This is the inner body of a prosthetic thumb's fingertip. It joins a soft pad and a hard nail-side shell to a steel arm; 300 a year.

Datum: tip hinge axis, x forward, y toward the nail, z along the hinge.
- Arm: flat top at z −4, 1.65 mm thick. Its end is a tenon 5 mm wide, to x 20, with 1.5 mm corners.
- At x 10.2 a nut with a 5.04 mm spigot, 6.8 mm long, must reach the arm. An M3 screw through the arm draws it down.
- Shell: rim at y 0, centred on z −1; inside half-width about 10 mm and height about 8.6 mm at x 24, closing near x 39.7. Two 2.4 mm pegs at x 24.5 and 32.5, z −1, end at y 0.2.
- Silicone pad below, which must not peel off.
- Pinch toward the nail at x 25: 15 N daily, 100 N once. No rocking on the arm.
- Sweat, washing.
- The fingertip comes off forward as one spare part.

Crossing passages and a hollow inside a domed body suit sintering, so this is PA12. The two fits that stop rocking are finished afterwards in one jig: a reamed 5 mm hole for the spigot and a broached socket 4.96 mm wide for the tenon, each a 0.04 mm press.

At 100 N the moment about the spigot is 100 × 14.8 = 1.48 N m. The tenon's flat flank, centred 6.6 mm further on, takes 224 N over 5.6 mm², about 40 MPa. PA12 bears 48 MPa, so that single load is near its limit; 15 N gives 6 MPa.

A tongue as thick as the spigot is long leaves nothing for the scatter of sintering: one 0.2 mm too thick holds the nut 0.2 mm off the arm. So the tongue is 6.5 mm thick, with its top at z 2.5, against the spigot's 6.8 mm. That leaves 0.3 mm under the nut's head, and still 0.1 mm if the tongue is 0.2 mm too thick. The spigot's press and the socket round the tenon hold the core. A block 12.6 mm wide and 4 mm deep seats the pad. Four 2.2 mm ways enter it, each with a stem to the underside, and the silicone locks through them. The core is hollow under the shell, with shallow sockets for the pegs.

The model, in CadQuery:

```python
"""Tip core."""

from math import atan2, cos, degrees, radians, sin, sqrt
import cadquery as cq

FLANGE_T = 0.3
END_PLAY = 0.1
LEAD_IN = 0.3
FOLLOWER_TOP_D = -6
TIP_MID, TIP_SCREW_X = -1, 10.2
ARM_TOP = -4
TENON_W, TENON_END, TENON_R = 5, 20, 1.5
PRINT_FIT, PRINT_ROOM, MOUTH = 0.2, 0.3, 0.4  # on a peg's diameter, at the tenon's end, and lead-in
TIP_PRESS = 0.04  # of tenon and spigot in the core, whose socket is broached and whose hole is reamed
TONGUE_R, TONGUE_TOP, CORE_REAR = 5, 2.5, 14.7
SPIGOT_D, SPIGOT_L = 5, 6.8  # the nut's spigot is 0.3 longer than the tongue is thick: it stands on the arm, so the screw clamps only steel
TIP_REAR, TIP_END = 9.3, 41
TIP_NOSE = [(24, 11.4), (31, 10.7), (36, 8.4)]  # x, half width
SHELL_OUTLINE = [(TIP_REAR, 8.3), (16, 10.4), *TIP_NOSE]
NAIL_FULL = 0.85  # height of the shell's dome over its half width
SHELL_T, BOND_LINE = 1.3, 0.2
BLOCK_W, BLOCK_T, BLOCK_END = 12.6, 4, 34  # the core's seat for the pad
LOOP_XS, LOOP_D, LOOP_STEM_D, LOOP_Y = (17, 22.5, 26.5, 30.5), 2.2, 1.9, -2  # the pad is moulded through these ways in the block
HOLLOW_FROM, HOLLOW_TO, HOLLOW_W, HOLLOW_FLOOR = 21.5, 36.5, 15.5, 1.2  # in the core, under the shell
REAR_HOLLOW_FROM, REAR_HOLLOW_W, REAR_HOLLOW_FLOOR = 17, 11, 4  # it runs on above the tenon's socket
PEG_XS, PEG_D = (24.5, 32.5), 2.4  # they locate the shell and set its bond line


def polar(r, angle, centre=(0, 0)):
    return centre[0] + r * cos(radians(angle)), centre[1] + r * sin(radians(angle))


def heading(a, b):
    return degrees(atan2(b[1] - a[1], b[0] - a[0]))


GAP = FLANGE_T + END_PLAY / 2  # sets the arm's underside
ARM_UNDER = FOLLOWER_TOP_D + GAP
SOCKET_W, SOCKET_H = TENON_W - TIP_PRESS, ARM_TOP - ARM_UNDER
THROUGH = 40


def tip_line(points, inset):
    """One side of the tip's outline, moved inward."""
    ways = [heading(a, b) for a, b in zip([points[0], *points], [*points[1:], (TIP_END, 0)])]
    moved = [polar(inset, way - 90, p) for p, way in zip(points, ways)]
    return (
        cq.Workplane("XZ")
        .moveTo(TIP_REAR, moved[0][1])
        .spline([*moved[1:], (TIP_END - inset, 0)], tangents=[polar(1, ways[0]), (0, -1)], includeCurrent=True)
    )


def dome(points, full, inset=0):
    """Half of the tip's body, toward +y if full is positive."""
    half = tip_line(points, inset).lineTo(TIP_REAR, 0).close().revolve(180, (0, 0, 0), (-full, 0, 0))
    stretch = cq.Matrix([[1, 0, 0, 0], [0, abs(full), 0, 0], [0, 0, 1, TIP_MID], [0, 0, 0, 1]])
    return cq.Workplane(obj=half.val().transformGeometry(stretch))


def pad_loops():
    """Ways across the core's block, each with a stem down to its underside; the rearmost stops short of the tenon."""
    loops = (
        cq.Workplane("XZ", origin=(0, LOOP_Y, TIP_MID))
        .pushPoints([(x, 0) for x in LOOP_XS])
        .circle(LOOP_STEM_D / 2)
        .extrude(BLOCK_T + LOOP_Y + 1)
    )
    for x in LOOP_XS:
        start = TIP_MID - (LOOP_D / 2 + LEAD_IN if x < TENON_END else BLOCK_W / 2 + 1)
        way = cq.Workplane("XY", origin=(x, LOOP_Y, start)).circle(LOOP_D / 2).extrude(TIP_MID + BLOCK_W / 2 + 1 - start)
        loops = loops.union(way)
    return loops


def core_blank():
    """Dome, block and the tongue that lies on the arm and takes the nut's spigot."""
    block = (
        cq.Workplane("XZ", origin=(BLOCK_END / 2, -BLOCK_T, TIP_MID))
        .slot2D(BLOCK_END, BLOCK_W)
        .extrude(-BLOCK_T - 1)
    )
    rear = cq.Workplane("YZ", origin=(CORE_REAR, 0, 0)).rect(2 * THROUGH, 2 * THROUGH).extrude(-THROUGH)
    flat_from = TIP_SCREW_X - sqrt(TONGUE_R**2 - BLOCK_T**2)
    tongue = (
        cq.Workplane("XY", origin=(0, 0, ARM_TOP))
        .moveTo(CORE_REAR + 1, BLOCK_T)
        .lineTo(flat_from, BLOCK_T)
        .threePointArc((TIP_SCREW_X - TONGUE_R, 0), (flat_from, -BLOCK_T))
        .lineTo(CORE_REAR + 1, -BLOCK_T)
        .close()
        .extrude(TONGUE_TOP - ARM_TOP)
    )
    return dome(SHELL_OUTLINE, NAIL_FULL, inset=SHELL_T + BOND_LINE).union(block).cut(rear).union(tongue)


core = (
    core_blank()
    .copyWorkplane(cq.Workplane("XY", origin=(TIP_SCREW_X, 0, TONGUE_TOP)))
    .pushPoints([(0, 0)])
    .cskHole(SPIGOT_D, SPIGOT_D + 2 * LEAD_IN, 90, depth=SPIGOT_L)
)

# socket for the arm's tenon, with a flared mouth
sections = [
    cq.Workplane("YZ", origin=(x, 0, ARM_TOP - (SOCKET_H + flare) / 2))
    .rect(SOCKET_W + 2 * flare, SOCKET_H + flare)
    .val()
    for x, flare in ((CORE_REAR, MOUTH), (CORE_REAR + MOUTH, 0), (TENON_END + PRINT_ROOM, 0))
]
core = core.cut(cq.Solid.makeLoft(sections, True))

# ways for the pad's silicone, the hollow, and the sockets of the shell's pegs
hollow = (
    cq.Workplane("XZ", origin=((HOLLOW_FROM + HOLLOW_TO) / 2, HOLLOW_FLOOR, TIP_MID))
    .rect(HOLLOW_TO - HOLLOW_FROM, HOLLOW_W)
    .extrude(-THROUGH)
    .edges("|Y and <X")
    .fillet(TENON_R)
    .edges("|Y and >X")
    .fillet(BLOCK_W / 2)
)
rear_hollow = (
    cq.Workplane("XZ", origin=(HOLLOW_FROM, REAR_HOLLOW_FLOOR, TIP_MID))
    .rect(2 * (HOLLOW_FROM - REAR_HOLLOW_FROM), REAR_HOLLOW_W)
    .extrude(-THROUGH)
    .edges("|Y")
    .fillet(TENON_R)
)
peg_sockets = (
    cq.Workplane("XZ", origin=(0, BOND_LINE, TIP_MID))
    .pushPoints([(x, 0) for x in PEG_XS])
    .circle(PEG_D / 2 + PRINT_FIT / 2)
    .extrude(-THROUGH)
)
result = core.cut(pad_loops()).cut(hollow).cut(rear_hollow).cut(peg_sockets)
```
